This plate lies on the bed of a 250 kN punch press and carries the customer's die sets. Measure from the centre of the bed's top. The bed is 330 mm front to back and 530 mm wide, with a 140 mm drop hole in the middle and a 16 mm slot along its width. It has four M12 threads, 24 mm deep, 70 mm before and behind the centre and 228 mm to each side.

At the bottom of the stroke the slide's face can be set from 250 to 290 mm above the bed. The tools close at 205 to 235 mm.

Die sets of different sizes, up to 300 mm deep and 480 mm wide, are held by bolts for 18 mm T-slots. Slugs up to 120 mm must fall through. A wrongly set tool can press with 360 kN. The hall is oily and dusty. We need 60 a year.

Thickness follows from the tools. At 50 mm, the slide's range of 250 to 290 mm becomes 200 to 240 mm, which covers closed heights of 205 to 235 mm.

The bed backs the plate almost everywhere, so it works mainly in compression. Even if a tenth of the 330 x 530 mm face took 360 kN, that is 360,000 / 17,490 = 21 N/mm². Mild steel S235 is enough. I mill it from plate, grind both faces so that dies sit flat, and blacken it.

The hole is 140 mm, like the bed's, so slugs meet no ledge. Six T-slots run out at the two ends, three at each, the outer ones slanted by 26.5 degrees. The slanted slots lead from 62 to 132 mm off the centreline, to suit dies of different depth. The slots are 30 mm deep and leave 20 mm below. A 32 mm T-slot cutter cannot mill a square inner end, so their wide part ends in a half circle of 16 mm radius. Its centre lies 140 mm from the plate's centre, and it reaches in to 124 mm. A 480 mm die set leaves only 25 mm at each side, so its bolts must pass through its own flanges.

Four counterbores, 15 mm deep, sink the M12 heads by 3 mm.

CAD program (OpenSCAD, mm):

```openscad
// Bolster.

$fn = 96;

SIDES = [-1, 1];
TABLE_X = 330;
TABLE_Y = 530;
TABLE_R = 3;
BOLSTER_T = 50;
DROP_HOLE = 140;
BOLSTER_BOLTS = [140, 456];
BOLSTER_SEAT = [20, 15];  // diameter and depth, for the head of an M12 cap screw
BOLSTER_SLOT = [18, 32, 12, 30];  // T-slot 18: throat, head, its height, floor
SLOT_ANGLES = [0, -26.5, 26.5];
SLOT_START = 140;
M12_CLEARANCE = 13.5;
eps = 0.01;

module rounded(w, h, r) {
    offset(r) square([w - 2 * r, h - 2 * r], center = true);
}

module slot(a, b, w) {
    hull()
        for (p = [a, b])
            translate(p) circle(d = w);
}

// Along y; the cutter leaves the wide part a round inner end.
module t_slot(sizes, start, end) {
    throat = sizes[0];
    head = sizes[1];
    high = sizes[2];
    floor_depth = sizes[3];

    translate([0, 0, -floor_depth]) {
        linear_extrude(floor_depth + eps)
            slot([0, start], [0, end], throat);
        linear_extrude(high)
            slot([0, start], [0, end], head);
    }
}

module counterbore_hole(d, seat_d, seat_depth, depth) {
    translate([0, 0, -depth - eps])
        cylinder(d = d, h = depth + 2 * eps);
    translate([0, 0, -seat_depth])
        cylinder(d = seat_d, h = seat_depth + eps);
}

difference() {
    linear_extrude(BOLSTER_T)
        rounded(TABLE_X, TABLE_Y, TABLE_R);

    translate([0, 0, -eps])
        cylinder(d = DROP_HOLE, h = BOLSTER_T + 2 * eps, $fn = 192);

    for (turn = [0, 180], angle = SLOT_ANGLES)
        translate([0, 0, BOLSTER_T])
            rotate(turn + angle)
                t_slot(BOLSTER_SLOT, SLOT_START, TABLE_X);

    for (i = SIDES, j = SIDES)
        translate([i * BOLSTER_BOLTS[0] / 2, j * BOLSTER_BOLTS[1] / 2, BOLSTER_T])
            counterbore_hole(M12_CLEARANCE, BOLSTER_SEAT[0], BOLSTER_SEAT[1], BOLSTER_T);
}
```
